- Right wall of a small robot's chest; the waist servo turns the chest through it.
- Datum: the waist axis; x forward, z up, in mm.
- Waist horn, on the inner face: M3 at the centre, four M2 on a 14 circle. Torque 0.7 N m, 2.0 at stall.
- Shoulder servo: axis at (−7, 61). Its 19 horn is already fitted when this wall goes on, and ends up outside.
- Top plate: outer face at z = 85, 20 long tenons at x = −47 and 13. Front and back plates: outer faces at x = 34 and −68, 20 long tenons at z = 60. All are 2 thick.
- Two 2.7 supply leads run down the inner face, are tied there, and leave through this wall.
- Outside, a shoulder bracket sweeps a radius of 34 about the shoulder axis.
- Light weight matters. One a year, indoors.

The wall is 2 mm ABS, light and easily cemented to the other chest plates. Its upper part is the chest's full rectangle, with 20.2 mm notches for the tenons. Below, it tapers to a 12 mm radius round the waist axis.

The horn drives it through four M2 screws. At stall each carries 2.0 / (4 × 0.007) = 71 N, or 18 MPa on 2 mm of plastic, which ABS stands for a moment. The holes are drilled to 2.05 mm, so that the shanks share the load without slack.

A 20 mm hole lets the wall pass over the fitted shoulder horn.

The leads leave through a 6 by 12 mm upright slot at (−14, 15). Its top edge is about 7 mm outside the bracket's sweep. Two 3.5 mm holes above it take a cable tie, so a pull on the leads ends at the wall.

The model, in CadQuery:

```python
"""Chest side, drawn flat. Its x and y are the product's x and z, so the waist axis lies at (-64, 198); the inner face lies on z = 0."""

from math import acos, atan2, cos, hypot, pi, sin
import cadquery as cq

PLATE = 2
TENON_PLAY = 0.2
M2_FIT, M3_FIT = 2.05, 3.1  # spotted through the horn, then drilled: these screws drive an ABS plate by their shanks
TIE_HOLE = 3.5
TIE_SEAT = 1.2
DISC_D, DISC_CIRCLE = 19, 14
DISC_HOLES = [(DISC_CIRCLE / 2 * cos(a), DISC_CIRCLE / 2 * sin(a)) for a in (0, pi / 2, pi, 3 * pi / 2)]
WAIST_X = -64
WAIST_Z = 198
WAIST_R = 12
CHEST_X = (-132, -30)
CHEST_TOP = 283
CHEST_PANEL_Z = 236
CHEST_BOTTOM = 228.5
CHEST_MID = sum(CHEST_X) / 2
CHEST_SLOPE_X = -107
CHEST_CHIN = (-33, 232)
CHEST_TENON, TOP_TENON_PITCH, END_TENON_Z = 20, 60, 258
SHOULDER_X = -71
SHOULDER_Z = 259
SUPPLY_D = 2.7  # fine-stranded cores of 2.5 mm2 in FEP, 32 A
SIDE_SLOT = (-78, 213, 12, 6)  # x, z, length, width: the legs' supply comes out here, 7 beyond the sweep of the shoulder's skirt
SIDE_TIE_Z, SIDE_TIE = 233.5, (5.6, SUPPLY_D)  # above the slot it is tied to the inside of the wall


def tangent(point, centre, radius, turn):
    """Where a line from the point touches the circle."""
    dx, dy = point[0] - centre[0], point[1] - centre[1]
    angle = atan2(dy, dx) + turn * acos(radius / hypot(dx, dy))
    return centre[0] + radius * cos(angle), centre[1] + radius * sin(angle)


def chest_outline():
    """A side of the chest with its sloping waist plate, in the product's x and z."""
    slope, front = (CHEST_SLOPE_X, CHEST_BOTTOM), WAIST_X + WAIST_R
    return (
        cq.Workplane("XY")
        .moveTo(CHEST_X[0], CHEST_TOP)
        .lineTo(CHEST_X[0], CHEST_BOTTOM)
        .lineTo(*slope)
        .lineTo(*tangent(slope, (WAIST_X, WAIST_Z), WAIST_R, 1))
        .threePointArc((WAIST_X, WAIST_Z - WAIST_R), (front, WAIST_Z))
        .lineTo(front, CHEST_BOTTOM)
        .lineTo(*CHEST_CHIN)
        .lineTo(CHEST_X[1], CHEST_PANEL_Z)
        .lineTo(CHEST_X[1], CHEST_TOP)
        .close()
    )


def make_chest_side():
    tie_x = SIDE_TIE[0] / 2 + TIE_SEAT
    return (
        chest_outline()
        .extrude(PLATE)
        .pushPoints([(CHEST_MID + s * TOP_TENON_PITCH / 2, CHEST_TOP) for s in (-1, 1)])
        .rect(CHEST_TENON + TENON_PLAY, 2 * PLATE)
        .cutThruAll()
        .pushPoints([(x, END_TENON_Z) for x in CHEST_X])
        .rect(2 * PLATE, CHEST_TENON + TENON_PLAY)
        .cutThruAll()
        .pushPoints([(SHOULDER_X, SHOULDER_Z)])
        .circle(DISC_D / 2 + 0.5)
        .cutThruAll()
        .pushPoints([(WAIST_X, WAIST_Z)])
        .circle(M3_FIT / 2)
        .cutThruAll()
        .pushPoints([(WAIST_X + x, WAIST_Z + z) for x, z in DISC_HOLES])
        .circle(M2_FIT / 2)
        .cutThruAll()
        .pushPoints([SIDE_SLOT[:2]])
        .slot2D(*SIDE_SLOT[2:], angle=90)
        .cutThruAll()
        .pushPoints([(SIDE_SLOT[0] + s * tie_x, SIDE_TIE_Z) for s in (-1, 1)])
        .circle(TIE_HOLE / 2)
        .cutThruAll()
    )


result = make_chest_side()
```
